In a toy-sized gearbox this gear turns the motor's drive through a right angle and passes it on. It turns freely on a fixed 2 mm steel pin. Heights are in mm from its bearing face.

- Driven at 4:1 by a nylon pinion: 8 teeth, module 0.5, 20 degrees, shift +0.4, 5.3 across the tips. The pinion's axis crosses the pin at height 4.3, and its teeth span 5.2 to 9.6 from the pin.
- Drives a nylon wheel of 36 teeth, shift -0.3, axis 12 away, at heights 3.3 to 5.3, at 3:1.
- Bears on a boss 4.4 across. A rib lies 0.05 behind the face under the pinion.
- The next gear on the pin starts at height 7.4.
- A sleeve 4.4 across stands on the axis 12 away.
- Torque up to 9.3 mN m, speed up to 2,700 rpm, greased.
- 10,000 a year.

Both ratios fix the counts: 32 crown teeth and a 12-tooth spur pinion. Moulding them as one piece needs no joint to carry the torque. Acetal suits it, as both mating gears are nylon and unlike plastics wear each other less.

The crown teeth lie between radii 7.9 and 8.9 mm, well inside the motor pinion's length. Each tapers along its radius to follow the rolling speed. Their plate is 18 mm across and clears the neighbouring sleeve by 0.8 mm. It is 1.45 mm thick, which leaves 0.2 mm under the pinion's tips. The load there is only 9.3 / 8.4 = 1.1 N.

The spur pinion has a shift of +0.3, matching the wheel's -0.3, so the centre distance stays 12 mm and its few teeth get thicker roots. It runs up to 7.25 mm, 0.15 mm short of the next gear, and makes the bore long, which steadies the gear. The bore is 2.15 mm for free running.

CAD program (FreeCAD, mm):

```python
"""Crown gear. z = 0 lies on the motor pinion's axis, and the bearing face at z = -4.3."""

import math
import FreeCAD as App
import Part
from FreeCAD import Vector

SIDES = (-1, 1)  # the two flanks of a tooth
PIN_D = 2
GEAR_PLAY = 0.15
END_PLAY = 0.15
MODULE, PRESSURE_ANGLE, BACKLASH = 0.5, 20, 0.1
MOTOR_TEETH, CROWN_TEETH = 8, 32
FAST_PINION = 12
FAST_SHIFT = 0.3
MOTOR_SHIFT = 0.4
CROWN_R, CROWN_ROOT_Z, CROWN_TIP_Z = (7.9, 8.9), -2.85, -1.7
CROWN_Z = -4.3
THIRD_Z = 3.1
ADDENDUM, WHEEL_ADDENDUM, TIP_CLEARANCE = 1, 1.1, 0.25  # in modules; the longer wheel teeth keep contact when the bores' play opens the mesh
CROWN_RATIO = CROWN_TEETH / MOTOR_TEETH


def polar(r, angle):
    return Vector(r * math.cos(math.radians(angle)), r * math.sin(math.radians(angle)), 0)


def tooth_half_angle(teeth, shift, r):
    """Half the angle, in radians, that an involute tooth takes at radius r."""
    alpha = math.radians(PRESSURE_ANGLE)
    pitch_r = MODULE * teeth / 2
    thickness = MODULE * (math.pi / 2 + 2 * shift * math.tan(alpha)) - BACKLASH / 2
    local = math.acos(min(pitch_r * math.cos(alpha) / r, 1))
    return thickness / (2 * pitch_r) + math.tan(alpha) - alpha - math.tan(local) + local


def gear_outline(teeth, shift):
    """Involute teeth. A wheel (negative shift) has a tooth on +x, and a pinion a gap."""
    pitch_r = MODULE * teeth / 2
    addendum, mate = (WHEEL_ADDENDUM, ADDENDUM) if shift < 0 else (ADDENDUM, WHEEL_ADDENDUM) if teeth > MOTOR_TEETH else (0.9, ADDENDUM)
    root_r, tip_r = pitch_r + MODULE * (shift - mate), pitch_r + MODULE * (shift + addendum)  # a round root lies below root_r
    foot_r = max(root_r, pitch_r * math.cos(math.radians(PRESSURE_ANGLE)))
    step = 360 / teeth
    edges = []
    for k in range(teeth):
        middle = step * (k + (0.5 if shift > 0 else 0))

        def flank(r, side, at=middle):
            return polar(r, at + side * math.degrees(tooth_half_angle(teeth, shift, r)))

        for side in SIDES:
            edges.append(Part.Arc(flank(foot_r, side), flank((foot_r + tip_r) / 2, side), flank(tip_r, side)).toShape())
            if foot_r > root_r:
                edges.append(Part.LineSegment(flank(root_r, side), flank(foot_r, side)).toShape())
        edges.append(Part.LineSegment(flank(tip_r, -1), flank(tip_r, 1)).toShape())
        edges.append(Part.Arc(flank(root_r, 1), polar(root_r - MODULE * TIP_CLEARANCE, middle + step / 2), flank(root_r, -1, middle + step)).toShape())
    return Part.Face(Part.Wire(Part.sortEdges(edges)[0]))


def crown_tooth_section(r):
    """The rack tooth that fits the motor's pinion at radius r of the crown."""
    rolling_r = r / CROWN_RATIO
    lean = math.tan(math.acos(MODULE * MOTOR_TEETH / 2 * math.cos(math.radians(PRESSURE_ANGLE)) / rolling_r))
    half = rolling_r * (math.pi / MOTOR_TEETH - tooth_half_angle(MOTOR_TEETH, MOTOR_SHIFT, rolling_r)) - BACKLASH * 0.75
    root, tip = (half - (z + rolling_r) * lean for z in (CROWN_ROOT_Z, CROWN_TIP_Z))
    points = [
        Vector(r, -root, CROWN_ROOT_Z),
        Vector(r, root, CROWN_ROOT_Z),
        Vector(r, tip, CROWN_TIP_Z),
        Vector(r, -tip, CROWN_TIP_Z),
    ]
    return Part.makePolygon(points + points[:1])


disc = Part.makeCylinder(CROWN_R[1] + 0.1, CROWN_ROOT_Z - CROWN_Z, Vector(0, 0, CROWN_Z))
tooth = Part.makeLoft([crown_tooth_section(r) for r in CROWN_R], True)
crown_teeth = [tooth.rotated(Vector(0, 0, 0), Vector(0, 0, 1), k * 360 / CROWN_TEETH) for k in range(CROWN_TEETH)]
pinion = gear_outline(FAST_PINION, FAST_SHIFT).translated(Vector(0, 0, CROWN_ROOT_Z)).extrude(Vector(0, 0, THIRD_Z - END_PLAY - CROWN_ROOT_Z))
bore = Part.makeCylinder((PIN_D + GEAR_PLAY) / 2, THIRD_Z - CROWN_Z + 2, Vector(0, 0, CROWN_Z - 1))

result = disc.multiFuse(crown_teeth + [pinion]).cut(bore)
Part.show(result)
```
